A fan module bolts between the two tail plates of a crawler. Each side has a gap, so that the module can slide in, and this part fills it.
- The gap is nominally 2 mm but comes out between 1 and 3 mm after welding.
- Two fitted bolts with 13 mm shanks cross it, 100 mm apart on a level line. They carry the shear; this part is only squeezed. From the head, each bolt passes through the 8 mm tail plate, this part and the module's 12 mm lug to its nut; its shank is 21.5 mm long.
- The faces overlap from 25 mm ahead of the front bolt to 20 mm behind the rear one, and from 27 mm above the bolts' line to 30 mm below it.
- It goes in after the module stands in place, before the bolts.
- Wet and chemical mist. Painted faces on both sides.
- Two per machine, 400 a year, in whatever thicknesses the gaps ask for.

Since the gap varies from machine to machine, the fitter picks the thickness, and the outline stays the same for all. Sheet from 1 to 3 mm covers the range, with 2 mm as the usual piece. I cut it by laser from galvanised sheet, which needs no painting: a coat of paint would add to the thickness and creep under the bolts.

It is 138 x 44 mm. That fills most of the overlap, so the bolts clamp flat faces and don't bend the plates, yet it stays inside every edge. A thin shim needs one thing more: with 1 mm the grip is 8 + 1 + 12 = 21 mm, so the shank stands 0.5 mm out of the lug and can stop the nut before it clamps. With shims up to 1.5 mm, a 2.5 mm thick M12 washer must go under each nut. The holes are 13.5 mm, half a millimetre over the shanks, so the shim never takes shear from the fitted bolts and needn't be reamed with the plates. Closed holes keep it from working out under vibration. Corners are rounded to 5 mm for handling.

CAD program (FreeCAD, mm):

```python
"""Hitch shim. Fills the gap that lets the fan module's lug in; picked from 1 to 3 thick.
Origin midway between the two bolts, at half the thickness; x runs along the bolts' line."""

import math

import FreeCAD as App
import Part
from FreeCAD import Vector

SIDES = (-1, 1)
CLEAR = {3: 3.2, 4: 4.5, 5: 5.5, 6: 6.6, 8: 9, 10: 11, 12: 13.5, 16: 16.5}
HITCH_BOLTS, HITCH_SHIM = [(730, 345), (830, 345)], 2


def plate(sketch, thickness, holes=()):
    """A flat piece about z = 0 with holes (x, y, diameter)."""
    blank = sketch.translated(Vector(0, 0, -thickness / 2)).extrude(Vector(0, 0, thickness))
    for x, y, diameter in holes:
        blank = blank.cut(Part.makeCylinder(diameter / 2, thickness + 2, Vector(x, y, -thickness / 2 - 1)))
    return blank


def panel(xs, ys, radius):
    (x0, x1), (y0, y1) = xs, ys
    corners = [
        (x1 - radius, y0 + radius, 270),
        (x1 - radius, y1 - radius, 0),
        (x0 + radius, y1 - radius, 90),
        (x0 + radius, y0 + radius, 180),
    ]
    arcs = []
    for x, y, start in corners:
        angles = [math.radians(start + a) for a in (0, 45, 90)]
        arcs.append([Vector(x + radius * math.cos(a), y + radius * math.sin(a), 0) for a in angles])
    edges = []
    for arc, following in zip(arcs, arcs[1:] + arcs[:1]):
        edges.append(Part.Arc(*arc).toShape())
        edges.append(Part.LineSegment(arc[2], following[0]).toShape())
    return Part.Face(Part.Wire(edges))


half = (HITCH_BOLTS[1][0] - HITCH_BOLTS[0][0]) / 2
shim = plate(panel((-half - 19, half + 19), (-22, 22), 5), HITCH_SHIM, [(s * half, 0, CLEAR[12]) for s in SIDES])

result = shim
Part.show(result)
```
